- Seats an electric propeller motor on top of a thin-walled beam.
- Beam: box tube 25 wide, 70 high, 1.2 mm wall. Origin: its top face, below the motor's axis.
- Two M5 cross bolts pass the beam 12 mm below its top, 29 mm to each side of the origin. One wall has 5.5 mm holes; the other has 9.1 mm holes, through which a loose 9 mm sleeve reaches to the far wall. Only that far wall is clamped.
- Motor: flat seat 52 mm in diameter, four M4 threads on a 40 mm circle, at 45° to the beam. Above the seat it widens to 86 mm.
- Load: 127 N upward and 4 N m of torque about the motor's axis.
- 12 a year; indoors, with constant vibration.

I want no bolt through the beam's top wall, so the motor stands on a plate with four lugs that reach down the sides. It is milled from 6061-T6 in one piece, which keeps the motor's face square to the lugs.

The plate is 80 × 54 × 4 mm, just wider than the motor's 52 mm seat. The M4 screws come from below. Their heads lie partly over the beam, so they are countersunk flush.

The lugs are 3.5 mm thick, 18 mm long and 21 mm deep. On the clamped side they touch the wall, and their holes are 5.5 mm. On the other side they stand 0.5 mm clear, with 9.1 mm holes that let the sleeves through. The bolts can then pull tight without squeezing the 1.2 mm walls together.

Torque makes 4/0.058 = 69 N at each bolt, and thrust 64 N, both small for M5. The lugs start 1.4 mm outside the screw heads.

The model, in build123d:

```python
"""Motor saddle. Sits astride a beam, whose top is z = 0. The bolts clamp the lugs on -y to its wall; their sleeves pass through those on +y, which have the play."""

from math import cos, radians, sin
from build123d import *

def sind(angle):
    return sin(radians(angle))


def cosd(angle):
    return cos(radians(angle))


def polar(radius, angle):
    return radius * cosd(angle), radius * sind(angle)


BEAM_W, BEAM_H = 25, 70
HALF = BEAM_H / 2
M4_HOLE = 4.5
M5_HOLE = 5.5
SLEEVE_HOLE = 9.1
SADDLE_L, SADDLE_W, SADDLE_T, SADDLE_CORNER = 80, 54, 4, 12
LUG_L = 18
LUG_T = 3.5
LUG_H = 21
LUG_PLAY = 0.5
SADDLE_BOLT_Z = 23
SADDLE_BOLT_X = 29
MOTOR_PCD = 40
MOTOR_SCREWS = [polar(MOTOR_PCD / 2, 45 + 90 * i) for i in range(4)]
CSK_D = 9  # ISO 10642 M4
DOWN = Rot(180, 0, 0)
AHEAD = Rot(-90, 0, 0)
ON_BASE = (Align.CENTER, Align.CENTER, Align.MIN)
SADDLE_GAP = BEAM_W + LUG_PLAY

with BuildPart() as saddle:
    with BuildSketch():
        RectangleRounded(SADDLE_L, SADDLE_W, SADDLE_CORNER)
    extrude(amount=SADDLE_T)
    with BuildSketch():
        with Locations((0, LUG_PLAY / 2)):
            with GridLocations(2 * SADDLE_BOLT_X, SADDLE_GAP + LUG_T, 2, 2):
                Rectangle(LUG_L, LUG_T)
    extrude(amount=-LUG_H)
    with Locations([Pos(s * SADDLE_BOLT_X, 0, SADDLE_BOLT_Z - HALF) * AHEAD for s in (-1, 1)]):
        Cylinder(M5_HOLE / 2, SADDLE_W, mode=Mode.SUBTRACT)
        Cylinder(SLEEVE_HOLE / 2, SADDLE_W, align=ON_BASE, mode=Mode.SUBTRACT)
    with Locations(DOWN):
        with Locations(MOTOR_SCREWS):  # motor base: 4 x M4 on a 40 circle
            CounterSinkHole(M4_HOLE / 2, CSK_D / 2, counter_sink_angle=90)

result = saddle.part
```
